- Carries the induced current in the rotor of a four-pole, 50 Hz motor, and so produces its torque.
- Rotor core: steel sheets, 51.4 mm across when ground, 44 mm long. It has 18 closed slots, 7 mm deep and 3.2 mm wide, centred at 21.4 mm radius and twisted 15° from end to end.
- After this part is in place, the core's 27 mm bore is honed, a shaft is pressed in, and the core's outside is ground.
- Around both ends of the core lies slot insulation, at 26.8 mm radius. The nearest bearing begins 17.8 mm beyond the core's end face.
- Duty: 0.77 Nm at 1,365 rpm, which is 9% below the field's 1,500 rpm. The loss allowed here is 0.77 Nm × 157 rad/s × 0.09, about 11 W.
- Runs in oil splash.
- 20,000 a year.

Eighteen bars have to be joined at both ends with little resistance, inside closed and twisted slots. Die casting through the stacked core fills bars and rings in one shot, without a single joint.

Conductivity decides the metal. The parts list names A380, but the order must specify rotor aluminium 99.7 with at least 57% IACS. Ordinary casting alloy conducts less than half as well, so the motor would need about twice the slip for the same torque and miss 1,365 rpm.

Each end ring is 6 mm long, from 32 to 50.4 mm across, with a section of about 53 mm². A ring carries 1/(2 sin 20°) = 1.46 times a bar's current, but has 2.6 times its 20 mm² section, so it runs cooler than the bars.

The ring's outside lies 0.5 mm below the ground core and 1.6 mm inside the slot insulation. Its bore stays 2.5 mm clear of the core's, so hone and shaft can pass. The rings taper slightly, to leave the die.

The part in FreeCAD (millimetres):

```python
"""Rotor cage."""

import FreeCAD as App
import Part
from FreeCAD import Vector

STACK_L = 44
BARS, BAR_R, BAR_H, BAR_W, SKEW = 18, 21.4, 7, 3.2, 15
END_RING_D, END_RING_BORE, END_RING_L = 50.4, 32, 6

Z = Vector(0, 0, 1)


def around(count, first=0):
    return [first + 360 * k / count for k in range(count)]


def half_section(*points):
    """The (radius, z) outline of a round piece."""
    corners = [Vector(r, 0, z) for r, z in points]
    return Part.Face(Part.makePolygon(corners + corners[:1]))


def rotor_bars():
    """The cage's bars, skewed by one stator slot."""
    r = BAR_W / 2
    x1, x2 = BAR_R - BAR_H / 2 + r, BAR_R + BAR_H / 2 - r
    bar = Part.Wire([
        Part.LineSegment(Vector(x1, -r, 0), Vector(x2, -r, 0)).toShape(),
        Part.Arc(Vector(x2, -r, 0), Vector(x2 + r, 0, 0), Vector(x2, r, 0)).toShape(),
        Part.LineSegment(Vector(x2, r, 0), Vector(x1, r, 0)).toShape(),
        Part.Arc(Vector(x1, r, 0), Vector(x1 - r, 0, 0), Vector(x1, -r, 0)).toShape(),
    ])
    # a straight spine, with a helix to turn the section on its way up
    spine = Part.Wire(Part.makeLine(Vector(0, 0, 0), Vector(0, 0, STACK_L)))
    helix = Part.Wire(Part.makeHelix(STACK_L * 360 / SKEW, STACK_L, 1))
    sweep = Part.BRepOffsetAPI.MakePipeShell(spine)
    sweep.setAuxiliarySpine(helix, True, 0)
    sweep.add(bar, False, False)
    sweep.build()
    sweep.makeSolid()
    one = sweep.shape()
    return [one.rotated(Vector(0, 0, 0), Z, a) for a in around(BARS)]


inner, outer = END_RING_BORE / 2, END_RING_D / 2
end_ring = half_section(
    (inner, 0),
    (inner + 0.5, -END_RING_L),
    (outer - 0.5, -END_RING_L),
    (outer, -END_RING_L / 2),
    (outer, 0),
).revolve(Vector(0, 0, 0), Z, 360)
far_ring = end_ring.mirror(Vector(0, 0, STACK_L / 2), Z)
cage = end_ring.multiFuse([far_ring] + rotor_bars()).removeSplitter()

result = cage
Part.show(result)
```
